A hand lever turns the clamping hub at each end of a bench folding machine: 600 levers a year.

Datum: the hub's axis.

- The hub is mild steel, with a flat 37 mm wide and 16 mm thick, 40 mm from the axis.
- The hand pulls with up to 250 N in the plane of rotation, and the hub needs 50 N m.
- The lever swings through 180 degrees. Each end of the swing is a 10 mm peg, parallel to the axis and 50 mm from it, which the lever strikes edge-on.
- 135 mm behind the axis a fixed shaft end stands out to 1 mm short of the middle of the hub's flat. The lever has to pass outside it.
- A push-on rubber grip for 25 × 10 mm flat bar, 110 mm long, covers the free end and stands 6 mm beyond it.

50 N m at 250 N needs the hand 200 mm from the axis. The grip's middle lies 49 mm short of the bar's end, so a bar of 211 mm from the hub's flat puts it there.

I use 25 × 10 mm S235 flat bar with the 25 mm side in the plane of the pull. At the flat the moment is 250 × 162, or 40 N m, and the stress 39 MPa.

A straight lever would run into the shaft end. Splayed outward by 12 degrees, it has moved out 20 mm by the time it gets there and passes with about 15 mm to spare. I get the splay by sawing the hub end 12 degrees off square across the thickness, so nothing is bent; the other end is square.

It is welded to the hub along its two broad faces only, which leaves the edges clean to meet the pegs. It is tumbled to take off the burrs, then painted.

The part in CadQuery (millimetres):

```python
"""Lever. Welded on its two broad faces only: its edges meet the stop pegs.

The origin is the middle of the hub end, on the hub's flat: 40 mm out from the hub's axis
and 5 mm to one side of it. x runs along the bar to the grip.
"""

from math import radians, tan
import cadquery as cq

LEVER_W = 25
LEVER_T = 10
LEVER_L = 211
LEVER_SPLAY = 12
length = LEVER_L
width = LEVER_W
thickness = LEVER_T
start = LEVER_SPLAY
end = 0

a, b = (thickness / 2 * tan(radians(lean)) for lean in (start, end))
bar = (
    cq.Workplane("XZ")
    .polyline([
        (-a, -thickness / 2),
        (length - b, -thickness / 2),
        (length + b, thickness / 2),
        (a, thickness / 2),
    ])
    .close()
    .extrude(width / 2, both=True)
)

result = bar
```
